Pallets passing over a conveyor's drive head need a side guide; 3,000 a year. Zero is the head's middle at the belt's top face, x along the belt, y outward.

The guide sits on a flat metal seat 6.2 mm below the belt, from x −72 to 72 and out to y 34. The head's outer corners are cut off by 13 mm along x and 11.5 mm along y. The seat has M5 threads at x ±35.5, y 25.

Two M6 socket screws, with 10 mm heads just below the seat, stand at x ±52, y 27. They must come out with the guide in place. One tension screw, at x 29 or −29 depending on the side of the head, and y 19.5, should be covered. A loose plastic plate lies in the seat, out to y 17.6, and has to be kept down.

The pallet's edge runs at y 15; give it 0.6 mm. Pallets come from either end, slightly askew, and push sideways with about 95 N. The next guide along the rail is 7 mm high.

Pallets rub and knock against this edge, so I mould it in PA6-GF30, which is stiff and needs no finishing.

The guiding face stands at y 15.6 at its foot, and 0.1 mm further out at belt height. From x ±50 to the ends it opens by 2.2 mm, which catches an askew pallet from either direction. Its top is 7 mm above the belt, level with the next guide and high enough to meet the pallet's side.

The foot's inner edge also reaches 2 mm over the loose plate and holds it down. The body covers the tension screw at either place.

At 13.2 mm high, a solid block would sink and warp. It is cored from below to a 2.8 mm roof and walls of about 2.4 mm. Pillars inside carry the two countersunk M5 screws, and two tubes, 11 mm wide at the top, let the M6 screws out. Between each tube and the outer side the wall thins to 1.1 mm at the top; no pallet pushes there.

The walls have 1° of draft, and the mould parts at the seat. A recess of 42 × 10 mm in the top takes a label.

CAD program (CadQuery, mm):

```python
"""High cheek."""

import math
import cadquery as cq

PALLET_W = 240
PALLET_PLAY = 1.2
TRACK = PALLET_W - 30           # belt centres of one lane
HEAD_L, HEAD_W = 144, 68
BEVEL_L, BEVEL_W = 13, 11.5
PLATE_TOP = -6.2
BOLT_X = 52
BOLT_Y = 27
CHEEK_SCREW_X = 35.5
CHEEK_SCREW_Y = 25
HIGH_TOP = 7
HIGH_IN = (PALLET_W + PALLET_PLAY - TRACK) / 2       # guides the pallet's side
FLARE_X, FLARE = 50, 2.2
CHEEK_WALL, CHEEK_HOLE, MOULD_DRAFT = 2.4, 11, 1
LABEL = (42, 10, 3, 0.6)                             # length, width, corner, depth
CHEEK_SEAM_Z, CHEEK_STEP = 0, 0.2                    # height and depth of a small step in the outer side and its cut corners
SIDES = (1, -1)


def tan(degrees):
    return math.tan(math.radians(degrees))


def both_sides(half):
    """A symmetric outline from its right half."""
    return [*((-u, v) for u, v in half), *reversed(half)]


def outline(points, radius):
    """A flat face through the points, with rounded corners."""
    return cq.Sketch().polygon([*points, points[0]]).vertices().fillet(radius)


def cones(points, z, bottom, top, height):
    """Upright cones that stand at height z on the points."""
    cone = cq.Solid.makeCone(bottom, top, height)
    return cq.Workplane("XY", origin=(0, 0, z)).pushPoints(points).eachpoint(lambda loc: cone.moved(loc), True)


def cheek(edge, top, roof):
    """A guide cheek on the +Y side with that inner edge, cored from below to a roof of that thickness."""
    half_l, half_w, height = HEAD_L / 2, HEAD_W / 2, top - PLATE_TOP
    seat = cq.Workplane("XY", origin=(0, 0, PLATE_TOP))
    plan = both_sides([(half_l - BEVEL_L, half_w), (half_l, half_w - BEVEL_W), *edge])
    near, far = HIGH_IN + CHEEK_WALL, half_w - CHEEK_WALL
    hollow = both_sides([(half_l - BEVEL_L - 1, far), (half_l - CHEEK_WALL, half_w - BEVEL_W - 1), (half_l - CHEEK_WALL, near + FLARE), (FLARE_X, near)])
    bolts = [(side * BOLT_X, BOLT_Y) for side in SIDES]
    screws = [(side * CHEEK_SCREW_X, CHEEK_SCREW_Y) for side in SIDES]
    lean = height * tan(MOULD_DRAFT)
    room = (
        seat.placeSketch(outline(hollow, 0.8))
        .extrude(height - roof, taper=MOULD_DRAFT)
        .cut(cones(bolts, PLATE_TOP, CHEEK_HOLE / 2 + 1.8, CHEEK_HOLE / 2 + 1.8 + lean, height))
        .cut(cones(screws, PLATE_TOP, 4.8, 4.8 + lean, height))
        .cut(cones(screws, top - 4.5, 4.6, 8.6, 4.5))
    )
    return (
        seat.placeSketch(outline(plan, 0.8))
        .extrude(height, taper=MOULD_DRAFT)
        .cut(room)
        .cut(cones(bolts, PLATE_TOP, CHEEK_HOLE / 2 - lean, CHEEK_HOLE / 2, height))
        .cut(cones(screws, PLATE_TOP, 2.65, 2.65 + lean, height))
        .cut(cones(screws, top - 3.1, 2.5, 5.6, 3.1))    # ISO 10642 M5
    )


length, width, corner, depth = LABEL
seam = HEAD_W / 2 - (CHEEK_SEAM_Z - PLATE_TOP) * tan(MOULD_DRAFT) - CHEEK_STEP
beyond_seam = both_sides([(HEAD_L / 2 + BEVEL_L, HEAD_W), (HEAD_L / 2 + BEVEL_L, seam - 2 * BEVEL_W), (HEAD_L / 2 - BEVEL_L, seam)])
label = (
    cq.Workplane("XY", origin=(0, CHEEK_SCREW_Y, HIGH_TOP - depth))
    .box(length, width, depth, centered=(True, True, False))
    .edges("|Z")
    .fillet(corner)
)
step = (
    cq.Workplane("XY", origin=(0, 0, CHEEK_SEAM_Z))
    .polyline(beyond_seam)
    .close()
    .extrude(HIGH_TOP + 1, taper=-MOULD_DRAFT)
)
piece = cheek([(HEAD_L / 2, HIGH_IN + FLARE), (FLARE_X, HIGH_IN)], HIGH_TOP, 2.8)

result = piece.cut(label).cut(step)
```
